A driverless patrol car has a headlamp behind an opening in its curved plastic nose. This part closes the opening.

- Opening corners, as distance from the car's centreline and height above ground, in mm: (150, 440), (345, 443), (362, 505), (392, 556), (370, 560), (312, 506), (213, 490).
- The nose panel is 3 mm thick. Its inner surface is supplied as data, and the part is fixed against it from inside.
- A lamp housing is bonded to the part's back. Its end is a ring 63 × 62 mm, centred at (255, 470).
- The white lamp gives 500 lm. It should shine through at night but be hard to see by day.
- Outdoor use: sun, rain, grit and the odd knock.
- 40 a year, with no costly tooling.

The part has to follow a doubly curved panel closely enough to be bonded to it. At 40 a year, a 3 mm sheet vacuum formed over a simple tool does that without a mould. Polycarbonate survives knocks that would crack acrylic, though grit scratches it more easily. Bare polycarbonate yellows and turns brittle in the sun, so the sheet must be a formable grade with a UV-protected face, and that face goes outward. A smoke tint hides the lamp by day.

The outer face lies about 3.2 mm under the nose's skin: the panel's 3 mm and an adhesive line of about 0.2 mm. The outline is the opening grown by 14 mm all round. This lap is the bonding land. It also backs the lamp housing, whose ring is taller than the opening at that place and would otherwise hang over the edge.

The outline's inward corners are rounded to 14 mm, which a trimming cutter can follow. There are no holes or clips, so nothing shows from outside and nothing starts a crack.

The part in CadQuery (millimetres):

```python
"""Left headlamp lens, turned as it lies on its forming tool, with its outer face toward +z.

The data are in the car's axes: the nose points to -x, the left side to -y and z is the height above ground, with x = 0 midway between the axles.
The finished lens is turned about that origin, and so lies far from it.
"""

import math
import cadquery as cq

LEFT = -1
SIDE_LINE = ((60, 466), (230, 480), (420, 499), (560, 497), (720, 478), (870, 453), (980, 428), (1150, 372))  # z, half width
PLAN_LINE = ((-1050, 70), (-700, 32), (-400, 9), (0, 0), (300, 8), (600, 43), (1000, 125))  # x, taper of the side
ROOF_LINE = ((-760, 955), (-640, 1020), (-540, 1058), (-340, 1100), (0, 1121), (275, 1115), (400, 1100), (500, 1066), (590, 1010), (700, 915), (800, 810))  # x, z
FRONT_LINE = ((60, -925), (150, -950), (250, -962), (340, -943), (450, -880), (540, -818), (620, -772), (740, -712), (810, -670), (890, -636), (960, -624), (1030, -628), (1160, -640))  # z, x
FRONT_CROWN = ((60, 30), (300, 32), (450, 55), (600, 100), (740, 112), (950, 84), (1160, 100))  # z, how far the front falls back at CROWN_AT
CROWN_AT, ROOF_CROWN = 400, 24
LEDGE_Z, LEDGE_RISE, LEDGE_OUT, LEDGE_HALF = 205, 44, 17, 350
SHOULDER_BLEND, BRIM_BLEND, CORNER_BLEND, WING_BLEND = 125, 34, 170, 85
BRIM_CHAMFER, BRIM_RUN_OUT = 30, (-560, -260)  # the facet over the visor, and the x between which it fades
FRONT_ARCH = (-688, 222, 266)  # x, z, radius
FRONT_WING = (-668, 246)  # x, z of the axis that the wing is turned about
FRONT_WING_LINE = ((120, 195), (260, 256), (340, 295), (410, 330), (470, 339), (560, 314))  # y, radius
WING_Y, ARCH_LIP, WING_FLARE = 550, 16, 0.8
FRONT_TUCK = (32, 0.45)  # how far the arch draws in at its ends, and the lean of its widest line
WALL, BOND = 3, 0.15  # panel wall, and the adhesive line between lapped panels
INNER = (WALL + BOND, 2 * WALL + BOND)
LAP = 14
NOSE_STATIONS = ((-480, 70, 185), (-450, 140, 157), (-420, 190, 132), (-360, 300, 111), (-250, 480, 98))
HEADLAMP = ((150, 440), (345, 443), (362, 505), (392, 556), (370, 560), (312, 506), (213, 490))
POD_FOOT = 1108


def fair(rows):
    """A natural cubic spline through rows (a, b), straight beyond its ends; gives the value and the slope."""
    a, b = zip(*rows)
    h = [q - p for p, q in zip(a, a[1:])]
    rise = [(q - p) / step for p, q, step in zip(b, b[1:], h)]
    bow = [0.0] * len(a)
    for _ in range(40):
        for i in range(1, len(a) - 1):
            bow[i] = (3 * (rise[i] - rise[i - 1]) - h[i - 1] * bow[i - 1] - h[i] * bow[i + 1]) / (2 * (h[i - 1] + h[i]))

    def line(at):
        i = min(max(sum(p <= at for p in a) - 1, 0), len(h) - 1)
        t = min(max(at - a[i], 0), h[i])
        start, twist = rise[i] - h[i] * (2 * bow[i] + bow[i + 1]) / 3, (bow[i + 1] - bow[i]) / (3 * h[i])
        slope = start + t * (2 * bow[i] + 3 * t * twist)
        return b[i] + t * (start + t * (bow[i] + t * twist)) + slope * (at - a[i] - t), slope

    return line


side_line, plan_line, roof_line, front_line, front_crown = map(fair, (SIDE_LINE, PLAN_LINE, ROOF_LINE, FRONT_LINE, FRONT_CROWN))
front_wing_line = fair(FRONT_WING_LINE)


def past(value, line):
    """Distance beyond a faired line, square to it."""
    return (value - line[0]) / math.hypot(1, line[1])


def rounded(a, b, width):
    """The corner between two faces, rounded over that width."""
    return max(a, b) + max(width - abs(a - b), 0) ** 3 / (6 * width * width)


def blended(a, b, width):
    """Two bodies joined by a hollow blend of that width."""
    return -rounded(-a, -b, width)


def ease(value, start, end):
    t = min(max((value - start) / (end - start), 0), 1)
    return t * t * (3 - 2 * t)


def wing(x, y, z, arch, centre, line, tuck):
    """A wing: a barrel about y, faced off by the arch's flat lip and the flare round it."""
    out, y_face = math.hypot(x - arch[0], z - arch[1]) - arch[2], y - WING_Y + tuck[0] * ((x - arch[0] - tuck[1] * (z - arch[1])) / arch[2]) ** 2
    face = rounded(y_face, (y_face + WING_FLARE * (out - ARCH_LIP)) / math.hypot(1, WING_FLARE), 20)
    return rounded(face, past(math.hypot(x - centre[0], z - centre[1]), line(y)), 34)


def body_skin(x, y, z):
    """How far a point lies outside the front half of the body: side, roof and front faces rounded into a cabin, with the wings blended on."""
    y = abs(y)
    crown = (y / CROWN_AT) ** 2
    ledge = LEDGE_OUT * ease(z + 60 * ease(abs(x), LEDGE_HALF - 70, LEDGE_HALF + 90), LEDGE_Z + LEDGE_RISE / 2, LEDGE_Z - LEDGE_RISE / 2)
    side = past(y + plan_line(x)[0] - ledge, side_line(z))
    roof = past(z, roof_line(x)) + ROOF_CROWN * crown
    roof += (z - POD_FOOT - roof) * ease((abs((x + 30) / 330) ** 3 + (y / 280) ** 3) ** (1 / 3), 1.45, 1)  # the pod's flat seat
    front = -past(x - front_crown(z)[0] * crown, front_line(z))
    wall = rounded(side, front, CORNER_BLEND)
    cabin = rounded(wall, roof, BRIM_BLEND + (SHOULDER_BLEND - BRIM_BLEND) * ease(x, -640, -150))
    cabin = rounded(cabin, (wall + roof + BRIM_CHAMFER * (1 - ease(x, *BRIM_RUN_OUT))) / math.sqrt(2), 12)
    front_wing = wing(x, y, z, FRONT_ARCH, FRONT_WING, front_wing_line, FRONT_TUCK)
    return blended(cabin, front_wing, WING_BLEND * (1 - 0.75 * ease(z, 520, 230) * ease(abs(x), 500, 700)))


def hit(skin, start, way, reach=None):
    """Where a line from inside leaves the skin: the distance, the point and the outward normal."""
    at = lambda t: skin(start[0] + t * way[0], start[1] + t * way[1], start[2] + t * way[2])
    t = reach or next(t for t in range(0, 2000, 10) if at(t) > 0)
    while abs(off := at(t)) > 1e-3:
        t -= min(max(off / max((at(t + 0.1) - off) * 10, 0.2), -20), 20)
    x, y, z = (s + t * w for s, w in zip(start, way))
    return t, cq.Vector(x, y, z), cq.Vector(skin(x + 0.01, y, z) - off, skin(x, y + 0.01, z) - off, skin(x, y, z + 0.01) - off).normalized()


def steps(start, end, count):
    return [start + (end - start) * k / (count - 1) for k in range(count)]


def arches(skin, stations, count, spread, sweep, points):
    """Sections across the car from side to side. A station (x, z, angle) is a section's foot and its direction in side view."""
    lines = [fair(list(enumerate(column))) for column in zip(*stations)]
    rows = []
    for k in steps(0, len(stations) - 1, count):
        x, z, angle = (line(k)[0] for line in lines)
        angle, half, reach = math.radians(angle), [], None
        for turn in steps(0, math.radians(sweep), points):
            reach, *spot = hit(skin, (x, spread * math.sin(turn), z), (math.cos(turn) * math.cos(angle), math.sin(turn), math.cos(turn) * math.sin(angle)), reach)
            half.append(spot)
        rows.append([[cq.Vector(v.x, -v.y, v.z) for v in spot] for spot in half[:0:-1]] + half)
    return rows


def section_lines(rows, depth):
    """The sections as splines at a depth under the skin; the first and the last stay in their planes."""
    lines = []
    for row in rows:
        points = [p - n * depth for p, n in row]
        if row is rows[0] or row is rows[-1]:
            first, middle, last = row[0][0], row[len(row) // 2][0], row[-1][0]
            square = (middle - first).cross(last - first).normalized()
            points = [p - square * (p - first).dot(square) for p in points]
        lines.append(cq.Edge.makeSpline(points, parameters=list(range(len(points)))))
    return lines


def layer(rows, outside, inside):
    """A wall between two depths under the skin, lofted through the sections."""
    wires = []
    for a, b in zip(section_lines(rows, outside), section_lines(rows, inside)):
        wires.append(cq.Wire.assembleEdges([
            a,
            cq.Edge.makeLine(a.endPoint(), b.endPoint()),
            b,
            cq.Edge.makeLine(b.startPoint(), a.startPoint()),
        ]))
    return cq.Solid.makeLoft(wires)


def facing(point, normal, along=(0, 1, 0)):
    """A plane at a point, with its x as near as can be to a direction."""
    normal, along = normal.normalized(), cq.Vector(along)
    return cq.Plane(point, along - normal * along.dot(normal), normal)


def seen(plane, points):
    return [(p.x, p.y) for p in (plane.toLocalCoords(point) for point in points)]


def on_front(y, z):
    return hit(body_skin, (-700, y, z), (-1, 0, 0))[1:]


def lens_plane(spots):
    """A plane inside the skin that faces a group of spots squarely."""
    middle, normal = (sum(column, cq.Vector()) / len(spots) for column in zip(*spots))
    return facing(middle - normal.normalized() * 90, normal)


def lens(sections, spots, depths=INNER):
    """A pane that is bonded behind an opening, and laps it all round."""
    plane = lens_plane(spots)
    return (
        cq.Workplane(plane)
        .polyline(seen(plane, [p for p, _ in spots]))
        .close()
        # out and back in, so that the notches are rounded as well as the corners
        .offset2D(2 * LAP)
        .offset2D(-LAP)
        .extrude(200)
        .intersect(cq.Workplane(obj=layer(sections, *depths)))
    )


def nose_sections():
    return arches(body_skin, NOSE_STATIONS, 70, 300, 82, 64)


def headlamp_spots(side=LEFT):
    return [on_front(side * y, z) for y, z in HEADLAMP]


def on_tool(plane, panel, angle=-35):
    """The panel as it lies on its tool, laid askew so that the sheet's corners make a flange."""
    tool = cq.Plane((0, 0, 0), plane.xDir, plane.zDir).rotated((0, 0, angle))
    return cq.Workplane(obj=panel.solids().val().moved(cq.Location(tool).inverse))


spots = headlamp_spots()
result = on_tool(lens_plane(spots), lens(nose_sections(), spots))
```
